10,000 times a year, a robot car's 6 mm gearbox shaft has to be joined to a model-car wheel, with 0.6 N m in a stall and 40 N across the wheel 3.5 mm beyond the shaft's end. Measured from that end, the shaft is 5.96 mm in diameter with a flat 2.5 mm from its axis for the last 11 mm, and an 11 mm retaining clip lies 12.65 mm back. The wheel has a hexagon socket 12.15 mm across flats and 5.5 mm deep, whose floor must stand 7.5 mm beyond the shaft's end, and an M4 centre screw that reaches 7 mm past that floor; students change wheels by hand.

Hexagon brass bar, 12 mm across flats, already has the shape that the wheel needs, so the coupler is sawn from it and turned at both ends. Free-cutting brass also taps cleanly.

The length is 18 mm: 10.5 mm over the shaft and 7.5 mm beyond it. That keeps the inner end 2.15 mm clear of the clip. The hexagon is left 7 mm long, which covers the 5.5 mm socket, and the rest is turned to 11.9 mm. The bore is 6 mm up to the shaft's end, then M4 right through, so the wheel screw stops 0.5 mm short of the shaft.

Two M3 set screws sit 5 mm from the inner end, a quarter turn apart. One bears on the flat and carries the torque; the other takes up the play across it. The wall there is 2.95 mm, so a 3 mm screw ends about flush or below the surface.

CAD program (build123d, mm):

```python
"""Coupler. z = 0 is its inner end and z runs toward the wheel; the shaft ends at z = COUPLER_DEPTH, 10.5."""

import math
from build123d import *

TRACK = 171
FACE_X = 62  # gearbox face
M3 = 3
M4 = 4
BOX_L = 22
LEAD_IN = 0.3
SHAFT_D = 5.96
SHAFT_END = 42
FLAT_AT = 2.5
HEX_AF, COUPLER_L, COUPLER_D, COUPLER_HEX_L, COUPLER_BORE = 12, 18, 11.9, 7, 6
SET_SCREW_Z = 5
COUPLER_CHAMFER = 0.5
SET_SCREWS = {0: FLAT_AT, 90: SHAFT_D / 2}  # angle: where the tip bears; one on the flat, one a quarter turn on
HUB_Z = 4
COUPLER_Z = TRACK / 2 + HUB_Z - COUPLER_L - (FACE_X - BOX_L)
COUPLER_DEPTH = SHAFT_END - COUPLER_Z
BOTTOM = (Align.CENTER, Align.CENTER, Align.MIN)


def tan(angle):
    return math.tan(math.radians(angle))


def rounded_path(corners, close=False):
    """A line through corners (u, v) or (u, v, radius)."""
    points, edges = [Vector(c[0], c[1]) for c in corners], []
    spans = []
    for k, (corner, p) in enumerate(zip(corners, points)):
        if len(corner) == 2:
            spans.append((p, p))
            continue
        back, on = (points[k - 1] - p).normalized(), (points[(k + 1) % len(points)] - p).normalized()
        half = math.radians(back.get_angle(on)) / 2
        spans.append((p + back * (corner[2] / math.tan(half)), p + on * (corner[2] / math.tan(half))))
        edges.append(Edge.make_three_point_arc(spans[-1][0], p + (back + on).normalized() * corner[2] * (1 / math.sin(half) - 1), spans[-1][1]))
    for (_, a), (b, _) in zip(spans, spans[1:] + spans[:1] * close):
        if (b - a).length > 1e-6:
            edges.append(Edge.make_line(a, b))
    return Wire.combine(edges)[0]


def outline(corners):
    """The face inside corners (u, v) or (u, v, radius)."""
    face = Face(rounded_path(corners, close=True))
    return face if face.normal_at().Z > 0 else -face


def turned(corners, mode=Mode.ADD, at=(0, 0)):
    """Revolves the section through corners (r, z) or (r, z, radius) about an upright axis."""
    return revolve(Pos(*at) * (Plane.XZ * outline(corners)), Axis((*at, 0), (0, 0, 1)), mode=mode)


r, c, round_l, corner = COUPLER_D / 2, COUPLER_CHAMFER, COUPLER_L - COUPLER_HEX_L, HEX_AF / math.sqrt(3)
with BuildPart() as coupler:
    with BuildSketch():
        RegularPolygon(corner, 6)
    extrude(amount=COUPLER_L)
    turned([(COUPLER_BORE / 2 + LEAD_IN, 0), (r - c, 0), (r, c), (r, round_l), (HEX_AF, round_l), (HEX_AF, COUPLER_L - (HEX_AF - r) * tan(30)), (r, COUPLER_L),
            (M4 / 2, COUPLER_L), (M4 / 2, COUPLER_DEPTH), (COUPLER_BORE / 2, COUPLER_DEPTH), (COUPLER_BORE / 2, LEAD_IN)], Mode.INTERSECT)
    with Locations(*[Rot(0, 0, angle) * Pos(0, 0, SET_SCREW_Z) * Rot(0, 90, 0) for angle in SET_SCREWS]):
        Cylinder(M3 / 2, HEX_AF, align=BOTTOM, mode=Mode.SUBTRACT)

result = coupler.part
```
